Dust and hose water must stay out of the rear of a servo motor, where its resolver and plugs lie, and a removable cover does that; sizes are in mm from its front face, rearward. The housing ahead is 98.9 square at the joint with 63.9 wide sides between relieved corners, and offers a 92.4 pilot that reaches 2.2 into the cover, a gasket squeezed to 0.8, a 3 mm dowel reaching 3.2 in at (29, 45.5), and four M3 threads on an 85 circle at 45°, inside the gasket, for screws 12 long. A turning shaft's end screw reaches 27.8 on the axis, leads loop up to about 24, there is room to 51 behind the joint, and 4,000 covers are needed a year.

The cover is a thin shell with bosses, so at 4,000 a year it is die-cast in A380. It is 34 mm deep with a domed end 3 mm thick. On the axis the inside lies at 31 mm, 3.2 mm clear of the turning screw.

The joint face and a 92.5 mm socket are turned together. The socket's floor, 2.2 mm deep, lands on the pilot's end. The screws then pull metal on metal, and the gasket keeps its 0.8 mm whatever the torque.

Because the screws lie inside the gasket, water could follow them. Each hole therefore has a 5.8 mm seat, 0.8 mm deep, for a small O-ring. The heads sit in pockets from the rear on a floor at 8.6 mm, which leaves 5.6 mm of a 12 mm screw in the housing. Scallops thin the lobes, so the casting has no heavy lumps.

CAD program (FreeCAD, mm):

```python
"""Rear cover."""

import math
import FreeCAD as App
import Part
from FreeCAD import Vector

FRAME = 100
LAND = 65  # width of a side between the corner reliefs
RELIEF_R = 8.5  # a relief leaves 8 round each mounting hole of the motor's front flange, for an ISO 4762 M8 screw on an ISO 7092 washer
EDGE_R = 1.5
GROOVE_PITCH, GROOVE_R, GROOVE_DEPTH = 14, 1.5, 0.7
GROOVES = [k * GROOVE_PITCH for k in (-1.5, -0.5, 0.5, 1.5)]
COVER_GROOVES = [k * GROOVE_PITCH for k in range(-2, 3)]
REAR_L = 43
COVER_H = 34
GASKET_GAP = 0.8
STOCK = 0.5  # on cast faces that are machined
PARTING_STOCK = 0.8  # on the face that carries the gate
NOSE_R = 0.4  # inside corners of turned faces
DOWEL_D = 3
DOWEL_PLAY = 0.1
DOWEL_SOCKET_L = 4.5
COVER_DOWEL_XY = (29, 45.5)
M3_HOLE = 3.4
REAR_DRAFT = 0.75  # the sides of the housing ahead lean for its die
SCALLOP_XY = (21.5, 41.3)
SCALLOP_D = 10.5
SCALLOP_DRAFT = 1.5
DOME_R, COVER_DRAFT, COVER_GROOVE_FROM = 165, 1, 4
COVER_INSET = REAR_L * math.tan(math.radians(REAR_DRAFT))
COVER_WALL, COVER_PILOT_D, COVER_PILOT_L, COVER_SCALLOP_L = 3, 92.5, 3, 23.5
COVER_SCREW_CIRCLE = 85
COVER_SCREW_SEAT = 8.6
COVER_POCKET = 6.2
COVER_BOSS_D = 10.5
SCREW_RING_SEAT_D = 5.8
SCREW_RING_SEAT_L = 0.8

ORIGIN, X_AXIS, Y_AXIS, Z_AXIS = Vector(0, 0, 0), Vector(1, 0, 0), Vector(0, 1, 0), Vector(0, 0, 1)


def polar(radius, angle):
    return radius * math.cos(math.radians(angle)), radius * math.sin(math.radians(angle))


def ring_of(circle, count, first=0):
    return [polar(circle / 2, first + k * 360 / count) for k in range(count)]


def quarters(x, y):
    """A place near the top side, and its like on the three other sides."""
    return [(x, y), (-y, x), (-x, -y), (y, -x)]


def slope(length, angle):
    return length * math.tan(math.radians(angle))


COVER_SCREW_PLACES = ring_of(COVER_SCREW_CIRCLE, 4, 45)
SCALLOP_PLACES = quarters(*SCALLOP_XY) + quarters(*SCALLOP_XY[::-1])


def outline(corners):
    """A closed wire through corners (point[, radius]); only square corners can have a radius."""
    bends = []
    for k, (point, *radius) in enumerate(corners):
        r = radius[0] if radius else 0
        back = (corners[k - 1][0] - point).normalize() * r
        ahead = (corners[(k + 1) % len(corners)][0] - point).normalize() * r
        middle = point + (back + ahead) * (1 - math.sqrt(0.5))
        bends.append((point + back, middle, point + ahead, r))
    edges = []
    for k, (start, middle, end, r) in enumerate(bends):
        edges.append(Part.LineSegment(bends[k - 1][2], start).toShape())
        if r:
            edges.append(Part.Arc(start, middle, end).toShape())
    return Part.Wire(edges)


def half_section(*corners):
    """A face on the XZ plane through corners (diameter, z[, radius])."""
    return Part.Face(outline([(Vector(d / 2, 0, z), *rest) for d, z, *rest in corners]))


def drilled(d, depth, point=118):
    """A blind hole down from z = 0, with the drill's point."""
    section = half_section((0, 0), (d, 0), (d, -depth), (0, -depth - slope(d / 2, 90 - point / 2)))
    return section.revolve(ORIGIN, Z_AXIS, 360)


def core_pin(d, length, draft):
    """A taper that stands on z = 0 with its wide end."""
    return Part.makeCone(d / 2, d / 2 - slope(length, draft), length)


def on_face(z, places, facing=1):
    """Places on an end face that looks along +z or -z."""
    turn = App.Rotation(X_AXIS, 0 if facing > 0 else 180)
    return [App.Placement(Vector(x, y, z), turn) for x, y in places]


def copies(shape, placements):
    return [shape.transformed(p.toMatrix()) for p in placements]


def body_outline(z, inset=0.0, edge_r=EDGE_R):
    """The square section with its four corner reliefs."""
    side = FRAME / 2 - inset
    land = LAND / 2 - inset
    corners = []
    for first, last, relief in zip(quarters(side, -land), quarters(side, land), quarters(land, land)):
        corners += [
            (Vector(*first, z), edge_r),
            (Vector(*last, z), edge_r),
            (Vector(*relief, z), RELIEF_R + inset),
        ]
    return outline(corners)


def grooves(rows, start, length, inset=0.0, draft=0.0):
    """Round grooves along the sides, which lean in with the draft."""
    away = FRAME / 2 - inset - slope(start, draft) + GROOVE_R - GROOVE_DEPTH
    lean = Vector(-slope(1, draft), 0, 1)
    return [
        Part.makeCylinder(GROOVE_R, length, Vector(away, row, start), lean).rotated(ORIGIN, Z_AXIS, side)
        for side in (0, 90, 180, 270)
        for row in rows
    ]


def waste(cut, z):
    """What a turned outline takes off: all between it and the plane at z."""
    return half_section((cut[0][0], z), *cut, (cut[-1][0], z))


def scallop(length, d=SCALLOP_D):
    pin = core_pin(d, length, SCALLOP_DRAFT)
    return pin.makeFillet(1.5, [e for e in pin.Edges if e.CenterOfMass.z > length - 0.01])


COVER_SOCKET_L = COVER_PILOT_L - GASKET_GAP
COVER_SOCKET_CUT = [
    (1.24 * FRAME, 0), (COVER_PILOT_D + 0.6, 0), (COVER_PILOT_D, 0.3), (COVER_PILOT_D, COVER_SOCKET_L, NOSE_R), (COVER_SCREW_CIRCLE - COVER_BOSS_D - 2, COVER_SOCKET_L),
]


def dome(radius):
    ball = Part.makeSphere(radius)
    ball.rotate(ORIGIN, Y_AXIS, 90)  # keeps the seam and the poles off the top
    ball.translate(Vector(0, 0, COVER_H - DOME_R))
    return ball


def dome_edges(shape):
    face = [f for f in shape.Faces if isinstance(f.Surface, Part.Sphere)][0]
    return face.OuterWire.Edges


def cast_rear_cover():
    front, boss_l = -PARTING_STOCK, COVER_H - COVER_SOCKET_L + STOCK
    top = front + COVER_H + 2
    casting = Part.makeLoft([
        body_outline(front, COVER_INSET + slope(front, COVER_DRAFT)),
        body_outline(top, COVER_INSET + slope(top, COVER_DRAFT), EDGE_R - slope(top - front, COVER_DRAFT)),
    ], True, True)
    casting = casting.common(dome(DOME_R))
    casting = casting.makeFillet(0.8, dome_edges(casting))
    casting = casting.cut(grooves(GROOVES, -2, COVER_H + 2, COVER_INSET, COVER_DRAFT))
    casting = casting.cut(grooves(COVER_GROOVES, COVER_GROOVE_FROM, COVER_H, COVER_INSET - 0.5, 2 * COVER_DRAFT))

    room = core_pin(COVER_PILOT_D - 0.7, COVER_H, 1.7)
    room.translate(Vector(0, 0, front))
    room = room.common(dome(DOME_R - COVER_WALL))
    room = room.makeFillet(1.5, dome_edges(room))
    room.rotate(ORIGIN, Z_AXIS, 45)  # puts the seam inside a screw boss
    room = room.fuse(copies(scallop(COVER_SCALLOP_L), on_face(front, SCALLOP_PLACES))).removeSplitter()
    boss = core_pin(COVER_BOSS_D + 2 * slope(boss_l, 1.8), boss_l, 1.8)
    room = room.cut(copies(boss, on_face(COVER_H, COVER_SCREW_PLACES, -1)))  # bosses for the screws
    casting = casting.cut(room)

    hole = core_pin(M3_HOLE + 2 * slope(COVER_SCREW_SEAT - front, 3), COVER_SCREW_SEAT - front, 3)
    casting = casting.cut(copies(hole, on_face(front, COVER_SCREW_PLACES)))
    pocket = core_pin(COVER_POCKET + 2 * slope(COVER_H - COVER_SCREW_SEAT, 2.2), COVER_H - COVER_SCREW_SEAT, 2.2)
    return casting.cut(copies(pocket, on_face(COVER_H, COVER_SCREW_PLACES, -1)))


cover = cast_rear_cover()
cover = cover.cut(waste(COVER_SOCKET_CUT, -2).revolve(ORIGIN, Z_AXIS, 360))
ring_seat = Part.makeCylinder(SCREW_RING_SEAT_D / 2, SCREW_RING_SEAT_L)
cover = cover.cut(copies(ring_seat, on_face(COVER_SOCKET_L, COVER_SCREW_PLACES)))
cover = cover.cut(copies(drilled(DOWEL_D + DOWEL_PLAY, DOWEL_SOCKET_L), on_face(0, [COVER_DOWEL_XY], -1)))

result = cover.removeSplitter()
Part.show(result)
```
